Needed: 5,000 a year of the rigid plate between a vacuum cup and its robot holder. Heights run up from the plate's underside.
- Holder: flat end face, at least 18 mm across, seats on top.
- Hollow stud on the axis, pressed in from below: knurl 10.28 mm over its crests up to 5.2 mm, then M10, threaded from 7.5 mm to its tip at 15 mm. The holder needs 6 mm of it. Its 13.5 mm head bears on the underside.
- O-ring round the stud, sealing to the holder: 9.8 mm bore and 1.55 mm cord as fitted.
- Soft cup roof below, sealed on a ring of 47 to 49.4 mm diameter and, inside it, round each screw by a pad 6.2 mm across. The cup is 63 mm across at its shoulder and 80 mm at its lip.
- Six M2.5 screws from below on a 43 mm circle, from 30 degrees: 3.5 mm shoulders seat on the underside, 3.8 mm of thread, 600 N preload, often removed.
- Clamp's spigot, 33.7 mm across, rises 1.2 mm; its 2.7 mm pin, at 0 degrees on the screw circle, rises 2 mm.
- Pull 480 N, indoors. At most 125 g.

With the thread starting at 7.5 mm and the holder needing 6 mm of stud, the plate can be 7.5 to 9 mm thick. I take 8 mm, and 56 mm across to cover the sealing ring.

Small threads that are often undone favour steel. The plate is turned from free-cutting bar on both sides, drilled and tapped, then nickel-plated. Solid, it would weigh about 146 g, so a recess 34 mm across and 6.5 mm deep takes out 35 g and also centres the spigot. A 16 mm hub stays in the middle to carry the stud's head.

The 10.2 mm bore gives the knurl 0.08 mm of grip. The seal seat is 13.6 mm across and 1.25 mm deep, which squeezes the cord by 19 percent. Screw holes are countersunk only to 2.8 mm, leaving a 3.5 mm2 ring under each shoulder, or 173 MPa at 600 N. The pin's hole is blind, so it can't leak.

The part in FreeCAD (millimetres):

```python
"""Carrier plate. Underside on z = 0; the top is the face that seats on the holder."""

import math

import FreeCAD as App
import Part
from FreeCAD import Vector

EDGE_BREAK = 0.3
PLATE_D = 56
PLATE_H = 8
PLATE_CHAMFER = 1
PLATE_EDGE_R = 0.6  # the cup's shoulder rolls on this edge
SEAL_SEAT_D = 13.6
SEAL_SEAT_DEPTH = 1.25  # the holder's end face squeezes the O-ring by 20%
RECESS_D = 34  # lightens the plate and centres the clamp disc
RECESS_DEPTH = 6.5
RECESS_R = 2
HUB_D = 16
SHANK_HOLE_D = 10.2
PIN_HOLE_D = 3
PIN_HOLE_DEPTH = 3
DRILL_POINT = 118
SCREWS = 6
SCREW_CIRCLE_D = 43
FIRST_SCREW_ANGLE = 30
MOUTH_D = 2.8
SCREW_D = 2.5
SEAT_Z = PLATE_H - SEAL_SEAT_DEPTH
PIN_AT = Vector(SCREW_CIRCLE_D / 2, 0, 0)
UP = Vector(0, 0, 1)
DOWN = Vector(0, 0, -1)


def slope(angle):
    return math.tan(math.radians(angle))


def lines(*points):
    """Straight edges of the half section through points (radius, height)."""
    return Part.makePolygon([Vector(r, 0, z) for r, z in points]).Edges


def arc(r, z, radius, start):
    """A clockwise or counterclockwise quarter's edge, centred on (r, z), from start to start + 90 degrees."""
    angles = [math.radians(start + a) for a in (0, 45, 90)]
    return Part.Arc(*[Vector(r + radius * math.cos(a), 0, z + radius * math.sin(a)) for a in angles]).toShape()


shank = SHANK_HOLE_D / 2
hub = HUB_D / 2
recess = RECESS_D / 2
rim = PLATE_D / 2
seal = SEAL_SEAT_D / 2
fillet_z = RECESS_DEPTH - RECESS_R

section = [arc(hub + RECESS_R, fillet_z, RECESS_R, 90)]
section += lines((hub + RECESS_R, RECESS_DEPTH), (recess - RECESS_R, RECESS_DEPTH))
section += [arc(recess - RECESS_R, fillet_z, RECESS_R, 0)]
section += lines((recess, fillet_z), (recess, EDGE_BREAK), (recess + EDGE_BREAK, 0), (rim - PLATE_EDGE_R, 0))
section += [arc(rim - PLATE_EDGE_R, PLATE_EDGE_R, PLATE_EDGE_R, 270)]
section += lines((rim, PLATE_EDGE_R), (rim, PLATE_H - PLATE_CHAMFER), (rim - PLATE_CHAMFER, PLATE_H),
                 (seal, PLATE_H), (seal, SEAT_Z), (shank, SEAT_Z), (shank, EDGE_BREAK),
                 (shank + EDGE_BREAK, 0), (hub - EDGE_BREAK, 0), (hub, EDGE_BREAK), (hub, fillet_z))
plate = Part.Face(Part.Wire(section)).revolve(Vector(0, 0, 0), UP, 360)

# Tapped holes, countersunk from both faces
holes = []
for i in range(SCREWS):
    angle = math.radians(FIRST_SCREW_ANGLE + i * 360 / SCREWS)
    at = Vector(math.cos(angle), math.sin(angle), 0) * (SCREW_CIRCLE_D / 2)
    holes += [
        Part.makeCylinder(SCREW_D / 2, PLATE_H, at),
        Part.makeCone(MOUTH_D / 2, 0, MOUTH_D / 2, at, UP),
        Part.makeCone(MOUTH_D / 2, 0, MOUTH_D / 2, at + Vector(0, 0, PLATE_H), DOWN),
    ]

# Blind hole for the clamp disc's pin, ending in the drill's point
pin_mouth = PIN_HOLE_D / 2 + EDGE_BREAK
holes += [
    Part.makeCylinder(PIN_HOLE_D / 2, PIN_HOLE_DEPTH, PIN_AT),
    Part.makeCone(pin_mouth, 0, pin_mouth, PIN_AT, UP),
    Part.makeCone(PIN_HOLE_D / 2, 0, PIN_HOLE_D / 2 / slope(DRILL_POINT / 2),
                  PIN_AT + Vector(0, 0, PIN_HOLE_DEPTH), UP),
]

result = plate.cut(holes).removeSplitter()
Part.show(result)
```
